Design the part that joins a rover's wheel to its drive, 80 a year. The gearmotor's shaft may turn the wheel but must not carry it.

Distances run outboard from the gearbox's face. The motor sits in a fixed housing, over which two sealed bearings 40 × 52 × 7 slide, centred at −23.5 and −4.5; a 12 mm spacer keeps their outer rings apart. Inboard of them the housing is 43 in diameter. Its nose, with screw heads, ends at 6.7. The shaft is 8 in diameter and 20 long, with a flat 3 from its centre from 5 outward.

The wheel's rim seats at 24 on five M4 screws on a 33 circle, and is centred by a 24.3 bore. Inside, the rim leaves 65 mm round the bearings; beyond 5 it narrows, to 57 at 8 and 41.2 at 24.

Loads: 87 N upward and 43 N sideways at a 64 mm radius, and 1.4 N·m of drive. Fine abrasive dust surrounds it, and technicians must get it off by hand.

To keep weight and tilt off the shaft, the hub becomes a bell that reaches back over the housing and runs on both bearings. The sideways force tilts it with 43 × 64 = 2.8 N·m, or about 145 N on each bearing, 19 apart.

It is turned from 6061 aluminium. The bearing seat and the 8 mm shaft bore are cut in one chucking; if they were out of line, the shaft would be bent at every turn. The outer rings are pressed in and the inner rings slide on the housing, so the hub comes off with its bearings.

The bell is 57 outside, which leaves 2.5 mm of wall round the bearings and 4 mm to the rim. A 54 mm recess at its mouth takes a felt ring against the dust. The floor, at 8, clears the nose's screws.

An M4 set screw on the shaft's flat passes on the drive. It alone also keeps the hub from sliding off outboard, so an outward pull of up to 43 N does reach the shaft. Its hold against that and 1.4 N·m is to be tested.

The model, in build123d:

```python
"""Hub. A bell that runs on the motor housing; the gear motor's shaft only turns it."""

import math
from build123d import *

SIDES = (1, -1)  # outboard, inboard
DOWN = (0, 0, -1)
FORE = (1, 0, 0)
CLEAR = {3: 3.4, 4: 4.5, 5: 5.5, 6: 6.2}
TRACK = 358
MOTOR_Y = 193
TYRE_Z = TRACK / 2 - MOTOR_Y
SHAFT_D = 8
BEARING_61808 = (40, 52, 7)
PRESS = 0.01
BEARING_SPAN = 19
BEARING_ZS = [TYRE_Z + way * BEARING_SPAN / 2 - BEARING_61808[2] / 2 for way in SIDES]
HUB_D, HUB_BACK, HUB_FACE, HUB_SPIGOT_D, HUB_END, HUB_PCD, HUB_SCREWS = 40, 12, 24, 24, 31, 33, 5
HUB_BORE_END, HUB_TAP, SET_SCREW_Z = 22, 8.2, 17
BELL_D, BELL_KNEE, BELL_BACK_D, BELL_FLOOR, BELL_FLOOR_D, BELL_SHOULDER_D = 57, 4, 48, 8, 42, 49  # the hub reaches over the housing's nose
FELT_D = 54
FELT_T = 4
BELL_MOUTH = BEARING_ZS[1] - 1 - FELT_T


def sin(angle):
    return math.sin(math.radians(angle))


def cos(angle):
    return math.cos(math.radians(angle))


def ring(diameter, count, start=0):
    return [(diameter / 2 * cos(start + 360 * k / count), diameter / 2 * sin(start + 360 * k / count)) for k in range(count)]


def level(z):
    return Plane.XY.offset(z)


def outline(*points):
    """A face through corners (x, y) or (x, y, radius)."""
    with BuildSketch() as shape:
        Polygon(*[p[:2] for p in points], align=None)
        for p in points:
            if len(p) > 2:
                fillet(shape.vertices().sort_by_distance((*p[:2], 0))[0], p[2])
    face = shape.face()
    return face if face.normal_at().Z > 0 else -face


def turned(*points):
    """Revolves corners (r, z) about Z."""
    revolve(Plane.XZ * outline(*points), Axis.Z)


def rounds(plane, points, diameter, depth, mode=Mode.ADD):
    """Round bosses that stand on a plane."""
    with BuildSketch(plane) as circles:
        with Locations(*points):
            Circle(diameter / 2)
    extrude(circles.sketch, depth, mode=mode)


def holes(plane, points, diameter, depth):
    """Flat-bottomed holes that go down from a plane."""
    rounds(plane, points, diameter, -depth, Mode.SUBTRACT)


def bore(plane, points, diameter, depth, lead=0.0):
    """Blind holes, with a lead-in."""
    with Locations(*[plane.location * Pos(*p) for p in points]):
        if lead:
            CounterSinkHole(diameter / 2, diameter / 2 + lead, depth, 90)
        else:
            Hole(diameter / 2, depth)


seat_r, shoulder, felt = (BEARING_61808[1] - PRESS) / 2, BEARING_ZS[0] + BEARING_61808[2], BELL_MOUTH + FELT_T
with BuildPart() as hub:
    turned((0, BELL_FLOOR), (BELL_FLOOR_D / 2, BELL_FLOOR), (BELL_SHOULDER_D / 2, shoulder), (seat_r, shoulder), (seat_r, felt + 0.4), (seat_r + 0.4, felt),
           (FELT_D / 2, felt), (FELT_D / 2, BELL_MOUTH), (BELL_D / 2 - 0.4, BELL_MOUTH), (BELL_D / 2, BELL_MOUTH + 0.4), (BELL_D / 2, BELL_KNEE), (BELL_BACK_D / 2, HUB_BACK),
           (HUB_D / 2, HUB_BACK), (HUB_D / 2, HUB_FACE), (HUB_SPIGOT_D / 2, HUB_FACE), (HUB_SPIGOT_D / 2, HUB_END - 1), (HUB_SPIGOT_D / 2 - 1, HUB_END), (0, HUB_END))
    bore(Plane((0, 0, BELL_FLOOR), z_dir=DOWN), [(0, 0)], SHAFT_D, HUB_BORE_END - BELL_FLOOR, 0.4)
    bore(level(HUB_FACE), ring(HUB_PCD, HUB_SCREWS, 180), 4, HUB_TAP)
    side = Plane((HUB_D / 2, 0, SET_SCREW_Z), z_dir=FORE)  # set screw on the shaft's flat
    holes(side, [(0, 0)], 4, HUB_D / 2)
    holes(side, [(0, 0)], CLEAR[4], HUB_D / 5)

result = hub.part
```
